- Corner post in the steel stand of an air spring vibration isolation table. Two of this hand per table, 300 a year.
- Heights run from its lower end, which stands on a 114 mm square foot plate. A 130 mm square cap with an 87 mm square window lies on top at 377 mm.
- Rails 50 mm wide end 50 mm from the post's axis, centred on two adjacent sides. Side A has them at 15 to 65 and 327 to 377 mm, side B at 327 to 377 mm. On one of the two posts, side B has another at 15 to 45 mm.
- An 84 mm square damping unit hangs inside, down to 93 mm, and must not touch.
- Its needle gland, 16.2 mm over the corners, sticks out opposite side B, 353 mm up and 28 mm off centre, away from side A. It may sit 0.5 mm out of place.
- Load: 1.66 kN down, and a 400 N push on the frame.
- Dry laboratory.

The damping unit decides the section. The rails end 50 mm from the axis, so the post is 100 mm square, and a 5 mm wall leaves 90 mm inside: 3 mm clear on each side of the 84 mm unit.

Strength is no issue. The spring's load gives 1,660/1,740 = 1 MPa at the gland hole. If this post alone took the whole push at its top, bending would add 400 x 377/54,200 = 2.8 MPa at the foot.

It is S235 square tube, sawn to 377 mm and drilled. S235 welds readily to the rails, cap and foot plate, and powder coating after welding keeps it from rusting.

The only hole is 19 mm wide, through the outer wall, 353 mm up and 28 mm off centre. It leaves 1.4 mm round the gland's corners, more than the 0.5 mm the gland may be out, so the wall never bears on the gland.

CAD program (OpenSCAD, mm):

```openscad
// Leg.

$fn = 96;

LEG = 100;
LEG_R = 10;
LEG_WALL = 5;
LEG_Z = 105;
LEG_H = 377;
NEEDLE_Z = 458;
NEEDLE_OFFSET = 28;
GLAND_HOLE = 19;

hand = 1;
eps = 0.01;

module rounded_square(size, r) {
    offset(r = r)
        square(size - 2 * r, center = true);
}

module leg() {
    difference() {
        linear_extrude(height = LEG_H)
            difference() {
                rounded_square(LEG, LEG_R);
                rounded_square(LEG - 2 * LEG_WALL, LEG_R - LEG_WALL);
            }

        translate([LEG / 2 - LEG_WALL - eps, hand * NEEDLE_OFFSET, NEEDLE_Z - LEG_Z])
            rotate([0, 90, 0])
                cylinder(h = LEG_WALL + 2 * eps, r = GLAND_HOLE / 2);
    }
}

leg();
```
